Design the piston of a double-acting air cylinder, bore 32. The datum is the plane where the front stop ring sits.
- Rod: 14 mm, with its shoulder 0.1 behind the datum, then an M8 x 1 stud 11.7 long. The joint is tightened to 8 N m and must be airtight.
- Urethane stop rings sit at 0 and 10.6, facing outward. Each is 2.2 thick, with an inner lip 19 across and 0.7 thick, and must snap on.
- It carries a seal, 32 x 24 x 3, and a magnet ring, 31 x 24 x 3.
- Drawn in, the piston covers an air inlet from 9.8 rearward, which the seal must never reach.
- Thrust is 804 N, and a stop gives 2.5 kN. Separate guides keep the rod central.
- 10,000 a year.

Since the rod is guided elsewhere, the piston needn't touch the bore. Its drum is 31.7 across and only the seal rubs. It is turned from 6061-T6, with rod seat, thread and both grooves in one chucking so that they are concentric, then anodised.

The seal's groove lies in front, from 1.4 to 4.65, well clear of the inlet. The magnet's follows from 6 to 9.2.

A 20 mm hub on each face has a neck of 19, 0.8 wide, into which a stop ring's lip snaps. The hub is 1.4 high, so the 2.2 ring meets the stop first.

The rod's shoulder enters a 14 mm seat, 1.5 deep. Tightening pulls 8 / (0.2 × 0.008) = 5 kN, so about 9 mm of thread takes 5,000 / (π × 8 × 9 / 2) = 44 MPa; sealant closes it. Four 3.2 mm holes in the rear hub take a pin socket for tightening.

CAD program (build123d, mm):

```python
"""Piston. z = 0 is the front face of the drum; the seal lies in front, so that it never reaches the rear inlet."""

import math
from build123d import *

BORE = 32
ROD_D = 14
EDGE, RIM = 0.4, 0.3  # chamfers on the drum, the rod's seat and the thread's mouth, and on the hubs' rims and the pin holes' mouths
DRILL_POINT = 140  # floors of the blind holes
M8_FINE = (8, 1, 7)
PISTON_D, PISTON_DRUM, PISTON_LAND = 31.7, 10.6, 1.4
PISTON_SEAL_ID = 24
PISTON_SEAL_GROOVE_W = 3.25
MAGNET_ID = 24
MAGNET_GROOVE_W = 3.2
HUB_D, HUB_L, HUB_NECK_D, HUB_NECK_W = 20, 1.4, 19, 0.8  # a stop ring's lip snaps into the neck
PISTON_PILOT = 1.5  # depth of the rod's seat in the piston
PIN_HOLES, PIN_CIRCLE, PIN_HOLE_D, PIN_HOLE_DEEP = 4, 14, 3.2, 4  # in the rear hub, for the pin socket that screws the piston on
MAGNET_Z = PISTON_DRUM - PISTON_LAND - MAGNET_GROOVE_W


def tan(degrees):
    return math.tan(math.radians(degrees))


def point_length(d):
    """Length of a drill's point."""
    return d / 2 / tan(DRILL_POINT / 2)


def stepped_hole(steps, mouth=0, pointed=True):
    """The room of a hole along +z from its mouth: steps are (diameter, depth), mouth is a 90 degree countersink."""
    first, (last, bottom) = steps[0][0], steps[-1]
    depth = max(mouth - first, 0) / 2
    points = [(0, 0), (mouth / 2, 0)] if mouth else [(0, 0)]
    for d, deep in steps:
        points += [(d / 2, depth), (d / 2, deep)]
        depth = deep
    with BuildPart() as hole:
        with BuildSketch(Plane.XZ):
            Polygon(*points, (0, bottom + pointed * point_length(last)), align=None)
        revolve(axis=Axis.Z)
    return hole.part


def into(at, along):
    """Where a hole starts, and the way it runs."""
    return Plane(origin=at, z_dir=along).location


def ring_groove(outer, inner, start, wide):
    """The room of a groove between two diameters."""
    with BuildPart() as groove:
        with BuildSketch(Plane.XY.offset(start)):
            Circle(outer / 2)
            Circle(inner / 2, mode=Mode.SUBTRACT)
        extrude(amount=wide)
    return groove.part


r, hub, neck, thread, pilot = PISTON_D / 2, HUB_D / 2, HUB_NECK_D / 2, M8_FINE[0] / 2, ROD_D / 2
face = [(hub - RIM, -HUB_L), (hub, RIM - HUB_L), (hub, -HUB_NECK_W), (neck, -HUB_NECK_W), (neck, 0), (r - EDGE, 0), (r, EDGE)]
seat, rear = PISTON_PILOT - HUB_L, PISTON_DRUM + HUB_L
seal_groove = ring_groove(BORE, PISTON_SEAL_ID, PISTON_LAND, PISTON_SEAL_GROOVE_W)
magnet_groove = ring_groove(BORE, MAGNET_ID, MAGNET_Z, MAGNET_GROOVE_W)
pin_hole = stepped_hole([(PIN_HOLE_D, PIN_HOLE_DEEP)], PIN_HOLE_D + 2 * RIM)
with BuildPart() as piston:
    with BuildSketch(Plane.XZ):
        Polygon((thread, seat), (pilot, seat), (pilot, EDGE - HUB_L), (pilot + EDGE, -HUB_L), *face,
                *[(x, PISTON_DRUM - z) for x, z in reversed(face)], (thread + EDGE, rear), (thread, rear - EDGE), align=None)
    revolve(axis=Axis.Z)
    add(seal_groove, mode=Mode.SUBTRACT)
    add(magnet_groove, mode=Mode.SUBTRACT)
    with Locations(into((0, 0, rear), (0, 0, -1))):
        with PolarLocations(PIN_CIRCLE / 2, PIN_HOLES):
            add(pin_hole, mode=Mode.SUBTRACT)

result = piston.part
```
